Keep a battery from jumping in a warehouse robot. The battery is a steel box, 360 mm wide (x), 172 long (y) and 160 high, weighing 19 kg. It stands on the base plate with its four feet in holes, so sideways forces are taken care of. Knocks at floor joints may lift it with about 100 N.

Datum: the middle of the battery's floor. The plate has M5 threads at x = ±196, y = −51 and −73. Plugs and hand grips begin at y = −32, and must stay free; the battery's edge is at y = −86. A strip of foam, 300 × 30 × 6 mm, goes on top of the battery and should be squeezed by about a third.

The battery is changed in a workshop every few years. One needed per robot, 500 a year.

The battery needs holding down, nothing more, so it gets a flat strap over its top: 3 mm S235, laser cut, folded to a hat shape and zinc plated.

It is 40 mm wide and centred at y = −62. That covers the foam's 30 mm and ends 10 mm short of the plugs.

The inside is 361 mm wide, which leaves 0.5 mm a side to slip over the box. The underside of its top lies 164 mm above the plate, so the 6 mm foam is squeezed to 4 and takes up tolerances of box and bends.

The lift of 100 N acts at the battery's middle, 62 mm behind the strap. Under a plain strap of 2 mm, the battery tips about its front edge, where the strap has a lever of only 24 mm and must hold 100 × 86 / 24 = 358 N. Spread evenly over the 363 mm span, that bends a strap with free ends with 358 × 363 / 8 = 16.3 Nm, and one with clamped ends with 358 × 363 / 12 = 10.8 Nm. The section has 40 × 2²/6 = 27 mm³, so that is about 610 or 410 MPa, far above the yield of 235: such a strap gives way and the battery's rear jumps.

So the strap is of 3 mm sheet and has a tongue in its top, 200 mm wide, that runs back to y = 70 between the grips, which are 244 mm apart. A second strip of the same foam, 200 × 30 × 6 mm, is glued under the tongue's end. The strap then holds the battery on both sides of its middle, with 100 N in all. Beside the tongue, each arm bends with 50 × 82 = 4.1 Nm, or 68 MPa in 60 mm³, and a twist of 100 × 62 / 2 = 3.1 Nm adds 26 MPa of shear. Together that is √(68² + 3 × 26²) = 82 MPa, about a third of the yield.

The feet point outward and end at x = ±204, with two 5.5 mm holes each. All four screws are reached from above. The feet are folded first, then the legs.

The model, in OpenSCAD:

```openscad
// Battery strap. The origin lies on the base plate under the strap's middle, at y = -62 from the brief's datum.

$fn = 96;

CLEARANCE_5 = 5.5;  // ISO 273, medium
BATTERY_W = 360;
BATTERY_H = 160;
STRAP_W = 40;
STRAP_T = 3;
STRAP_FOOT = 24;
STRAP_GAP = 4;
TONGUE_W = 200;  // it passes between the battery's grips
TONGUE_END = 132;  // behind the strap's middle: y = 70 from the brief's datum
TONGUE_R = 10;
SIDES = [-1, 1];
eps = 0.01;

function unit(v) = v / norm(v);

function xy(corner) = [corner[0], corner[1]];

// The points of a square corner p between a and b, rounded by r.
function rounded_corner(a, p, b, r) =
    let (back = unit(a - p), on = unit(b - p), steps = $fn / 4)
    r == 0 ? [p] : [
        for (i = [0 : steps])
            let (t = 90 * i / steps)
            p + back * r * (1 - sin(t)) + on * r * (1 - cos(t))
    ];

// Adds the left half of an outline to its right half.
function both_halves(right) = concat(
    right,
    [for (i = [len(right) - 1 : -1 : 0]) [-right[i][0], right[i][1], right[i][2]]]
);

// A face through square corners [x, y, radius].
module rounded_polygon(corners) {
    n = len(corners);
    polygon([
        for (k = [0 : n - 1])
            each rounded_corner(
                xy(corners[(k + n - 1) % n]),
                xy(corners[k]),
                xy(corners[(k + 1) % n]),
                corners[k][2]
            )
    ]);
}

// The section of the bent sheet; the inner radius is one thickness.
module strap_section() {
    inside = BATTERY_W / 2 + 0.5;
    outside = inside + STRAP_T;
    foot = BATTERY_W / 2 + STRAP_FOOT;
    under = BATTERY_H + STRAP_GAP;
    rounded_polygon(both_halves([
        [outside, under + STRAP_T, 2 * STRAP_T],
        [outside, STRAP_T, STRAP_T],
        [foot, STRAP_T, 0],
        [foot, 0, 0],
        [inside, 0, 2 * STRAP_T],
        [inside, under, STRAP_T]
    ]));
}

// The tongue's outline, from the strap's middle backward; it holds the battery down behind its middle.
module strap_tongue() {
    half = TONGUE_W / 2;
    edge = STRAP_W / 2;
    rounded_polygon(both_halves([
        [half + 2 * TONGUE_R, 0, 0],
        [half + 2 * TONGUE_R, edge, 0],
        [half, edge, TONGUE_R],
        [half, TONGUE_END, TONGUE_R]
    ]));
}

module strap_holes() {
    for (i = SIDES, j = SIDES)
        translate([i * (BATTERY_W / 2 + STRAP_FOOT - 8), j * (STRAP_W - 18) / 2, -eps])
            cylinder(d = CLEARANCE_5, h = STRAP_T + 2 * eps);
}

difference() {
    union() {
        rotate([90, 0, 0])
            linear_extrude(height = STRAP_W, center = true)
                strap_section();
        translate([0, 0, BATTERY_H + STRAP_GAP])
            linear_extrude(height = STRAP_T)
                strap_tongue();
    }
    strap_holes();
}
```
